A plug-in power module must lock itself into its bay and let go when a thumb presses a paddle inward. This part is the spring and catch, inside the module's right wall (0.8 mm sheet). Distances run rearward from the module's front and inward from the wall's outer face; heights are from the part's centreline. The wall has 2.6 mm holes at 50 and 58 mm on the centreline, and openings 7.8 long and 2.8 high centred at 9 mm, 7.75 above and below. The bay's wall is up to 0.8 mm outside. The front plate, 1.2 thick, has a notch 14.5 high and 4.8 deep that limits the stroke. The paddle's pocket, 13.8 × 1.1 and 12.1 deep, opens 5.5 mm in front of the plate, centred 0.4 inward; a window in its inner side starts 3 mm from the mouth. Release takes 5 to 25 N, and the catch holds 150 N. 50,000 a year.

One strip of 0.8 mm C45 steel does both jobs. It is 20 mm wide inside the case for stiffness and 13.5 mm at the front to pass the notch. Pressed at the middle of the paddle, with 1.5° of preload against the wall, it reaches the stop at about 14 N.

Two teeth are bent outward from its edges and stand 2.2 mm proud, so at least 1.4 mm engages the bay. Their front edges are square to block withdrawal. Behind a 1.5 mm land they slope down, so the bay's edge pushes them in. At the stop their highest part lies only about 0.1 mm under the wall's outer face.

A 0.8 mm jog brings the front end into line with the pocket, and a lanced barb catches in the window to keep the paddle on. The barb is too short and thick to spring; the paddle's plastic lip gives by about 0.4 mm as it passes over.

The progressive die works soft strip, since the teeth are bent at a radius of 1.2 mm. Hardening to 44 HRC then gives the spring, and blackening finishes it.

The model, in OpenSCAD:

```openscad
/*
Latch leaf, drawn as fitted, flat against the wall.

Free, it is bent 1.5 degrees toward the wall, just in front of the rivet holes.
y runs rearward from the module's front and z up. The wall's outer face is at x = 74,
with inward toward smaller x; the leaf's centreline is at z = 19.5.
*/

$fn = 96;

W = 74;
H = 41;
T = 0.8; // sheet
CORNER = 1;
LEAF_T = 0.8;
LEAF_W = 13.5;
LEAF_Z = 19.5;
LEAF_X = W - T - LEAF_T / 2;
LEAF_Y0 = -17.5;
LEAF_Y1 = 62;
BLADE_W = 20; // inside the case the leaf is wider
SHOULDER_Y = 15;
JOG = 0.8;
JOG_Y0 = -4;
JOG_Y1 = -1;
JOG_R = 4 * LEAF_T;
RIVET_YS = [50, 58];
RIVET_HOLE = 2.6;
// two teeth, square toward the face and ramped behind
CATCH_Y = 5.5;
CATCH_L = 7;
CATCH_LAND = 1.5;
CATCH_PROUD = 2.2;
CATCH_R = 1.5 * LEAF_T;
CATCH_HALF = LEAF_W / 2 + CATCH_R + LEAF_T; // from the leaf's middle to the outside of a tooth
CATCH_RAMP = [
    [CATCH_Y, W + CATCH_PROUD],
    [CATCH_Y + CATCH_LAND, W + CATCH_PROUD],
    [CATCH_Y + CATCH_L, W - 0.2]
]; // y, x
BARB_ROOT = -12;
BARB_L = 3.3;
BARB_W = 3;
BARB_RISE = 12;

BEND_STEPS = 8; // facets in each bend of the sheet
eps = 0.01;

function reversed(list) = [for (i = [len(list) - 1 : -1 : 0]) list[i]];
function heading(a, b) = atan2(b.y - a.y, b.x - a.x);
function normal(angle) = [-sin(angle), cos(angle)];

// One face of the sheet: s is 1 for the left of the path, -1 for the right.
function strip_side(path, radius, s) =
    let (last = len(path) - 1, r = radius + LEAF_T / 2)
    [
        path[0] + s * LEAF_T / 2 * normal(heading(path[0], path[1])),
        for (i = [1 : last - 1])
            let (
                h0 = heading(path[i - 1], path[i]),
                h1 = heading(path[i], path[i + 1]),
                n0 = normal(h0),
                n1 = normal(h1),
                turn = sign(h1 - h0),
                centre = path[i] + turn * r * (n0 + n1) / (1 + n0 * n1)
            )
            for (j = [0 : BEND_STEPS])
                centre + (s * LEAF_T / 2 - turn * r) * normal(h0 + (h1 - h0) * j / BEND_STEPS),
        path[last] + s * LEAF_T / 2 * normal(heading(path[last - 1], path[last]))
    ];

// Sheet along the (x, y) corners of its middle line, bent at the inside radius.
module strip(path, radius, width) {
    translate([0, 0, LEAF_Z])
        linear_extrude(width, center = true)
            polygon(concat(
                strip_side(path, radius, 1),
                reversed(strip_side(path, radius, -1))
            ));
}

// Corners of one edge of the leaf as [half width, y], from its foot to its tip.
function leaf_edge(tip) = [
    [BLADE_W / 2, LEAF_Y1],
    [BLADE_W / 2, SHOULDER_Y],
    [LEAF_W / 2, SHOULDER_Y],
    [LEAF_W / 2, tip]
];

module outline() {
    edge = leaf_edge(LEAF_Y0);
    translate([0, LEAF_Z])
        offset(r = -CORNER) offset(delta = CORNER)
            offset(r = CORNER) offset(delta = -CORNER)
                polygon(concat(
                    [for (p = edge) [p[1], p[0]]],
                    [for (p = reversed(edge)) [p[1], -p[0]]]
                ));
}

module rivet_holes() {
    for (y = RIVET_YS)
        translate([y, LEAF_Z])
            circle(d = RIVET_HOLE);
}

// Section of one tooth as (x, height above the leaf's middle), rooted in the leaf's edge.
module tooth() {
    back = LEAF_X - LEAF_T / 2;
    ro = CATCH_R + LEAF_T;
    edge = LEAF_W / 2;
    tip = W + CATCH_PROUD;
    centre = [back + ro, edge];
    step = 360 / $fn;
    polygon([
        [back, edge - eps],
        for (a = [180 : -step : 90]) centre + ro * [cos(a), sin(a)],
        [tip, CATCH_HALF],
        [tip, CATCH_HALF - LEAF_T],
        for (a = [90 : step : 180]) centre + CATCH_R * [cos(a), sin(a)],
        [back + LEAF_T, edge - eps]
    ]);
}

// Two teeth, bent outward from the edges of the leaf.
module catch() {
    inner = LEAF_X - LEAF_T;
    intersection() {
        translate([0, CATCH_Y + CATCH_L + eps, LEAF_Z])
            rotate([90, 0, 0])
                linear_extrude(CATCH_L + 2 * eps) {
                    tooth();
                    mirror([0, 1]) tooth();
                }
        linear_extrude(H)
            polygon([
                [inner, CATCH_Y],
                [inner, CATCH_Y + CATCH_L],
                for (p = reversed(CATCH_RAMP)) [p[1], p[0]]
            ]);
    }
}

module leaf() {
    intersection() {
        strip(
            [
                [LEAF_X, LEAF_Y1],
                [LEAF_X, JOG_Y1],
                [LEAF_X + JOG, JOG_Y0],
                [LEAF_X + JOG, LEAF_Y0]
            ],
            JOG_R,
            2 * BLADE_W
        );
        rotate([90, 0, 90])
            linear_extrude(2 * W)
                difference() {
                    outline();
                    rivet_holes();
                }
    }
    catch();
}

// A tab cut on three sides of the leaf and turned out about its root.
barb_x = LEAF_X + JOG;

module slot() {
    translate([barb_x, BARB_ROOT + BARB_L / 2, LEAF_Z])
        cube([LEAF_T + 2 * eps, BARB_L, BARB_W], center = true);
}

module barb() {
    strip(
        [
            [barb_x, BARB_ROOT - 1],
            [barb_x, BARB_ROOT],
            [barb_x - BARB_L * sin(BARB_RISE), BARB_ROOT + BARB_L * cos(BARB_RISE)]
        ],
        LEAF_T / 2,
        BARB_W
    );
}

union() {
    difference() {
        leaf();
        slot();
    }
    barb();
}
```
